This screw holds down a small drawer in a laser welding head, jacks it off its rubber seal when undone, and then serves as the handle to pull it out. It must stay on the drawer.

Measure from the top of the drawer's lid, downward. The lid is 1.5 mm thick with a 3.4 mm hole. A pocket under it leaves room for a retaining clip to DIN 6799, size 2.3, 0.6 mm thick, with its lower face level with the lid's underside. A stainless steel M3 × 0.5 thread insert begins at 1.6 mm and is 4 mm long. Above the lid there is free space.

It is turned with gloved fingers, without tools, several times a week, among spatter and dust. We build 1,500 heads a year, with one screw in each.

Frequent use in a stainless insert, near clean optics and without oil, calls for a rust-free screw that doesn't seize. Stainless 303 can gall in such an insert when dry, so I turn it from Nitronic 60, a stainless steel that resists galling, and passivate it.

The thread reaches 5.3 mm below the lid's top, so about 3.4 mm of full thread engages. At 0.5 mm pitch that is seven turns, and every turn lifts the drawer, because the clip pushes up on the lid. The clip's groove is 2.3 mm in diameter and 0.65 mm wide, cut directly above the thread.

The head is the handle: 9 mm in diameter and 6.6 mm high, tall enough to pinch. Ten shallow flutes, 0.3 mm deep, give grip. They begin about 1 mm above the lid, so the bearing face stays a full circle. The thread's end is chamfered to find the insert.

The model, in FreeCAD:

```python
"""Thumbscrew. The underside of its head, on the lid's top, is at x = 0; x runs upward, so depths below the lid's top are negative."""

import FreeCAD as App
import Part
from FreeCAD import Vector
from math import cos, radians, sin

LID_T = 1.5
CLIP_T = 0.6
FLUTES, FLUTE_D = 10, 4
ORIGIN = Vector(0, 0, 0)
X = Vector(1, 0, 0)


def spin(points):
    """Revolves (x, diameter) points about the x axis."""
    corners = [Vector(x, d / 2, 0) for x, d in points]
    face = Part.Face(Part.makePolygon(corners + corners[:1]))
    return face.revolve(ORIGIN, X, 360)


def turn(outside):
    inside = [(outside[0][0], 0), (outside[-1][0], 0)]
    return spin(outside + inside[::-1])


def cut_flutes(piece, start, r, length, d=FLUTE_D):
    """Flutes along x, which begin with a ball end."""
    a = radians(45)
    tip = Vector(start - d / 2, 0, r)
    middle = Vector(start - d / 2 * cos(a), 0, r + d / 2 * sin(a))
    side = Vector(start, 0, r + d / 2)
    side_end = Vector(start + length, 0, r + d / 2)
    axis_end = Vector(start + length, 0, r)
    profile = Part.Wire([
        Part.Arc(tip, middle, side).toShape(),
        Part.LineSegment(side, side_end).toShape(),
        Part.LineSegment(side_end, axis_end).toShape(),
        Part.LineSegment(axis_end, tip).toShape(),
    ])
    flute = Part.Face(profile).revolve(Vector(0, 0, r), X, 360)
    for k in range(FLUTES):
        piece = piece.cut(flute.rotated(ORIGIN, X, k * 360 / FLUTES))
    return piece


THUMB_L, THUMB_D, THUMB_H, THUMB_FLUTE_AT = LID_T + 3.8, 9, 6.6, 2
# (x, diameter), from the thread's end up to the head's top
THUMBSCREW = [(-THUMB_L, 2.3), (0.35 - THUMB_L, 3), (-LID_T, 3), (-LID_T, 2.3), (CLIP_T + 0.05 - LID_T, 2.3), (CLIP_T + 0.05 - LID_T, 3),
              (0, 3), (0, THUMB_D - 0.4), (0.2, THUMB_D), (THUMB_H - 0.6, THUMB_D), (THUMB_H, THUMB_D - 1.2)]
THUMB_FLUTE_R = THUMB_D / 2 + FLUTE_D / 2 - 0.3

screw = turn(THUMBSCREW)
screw = cut_flutes(screw, THUMB_FLUTE_AT, THUMB_FLUTE_R, THUMB_H)

result = screw
Part.show(result)
```
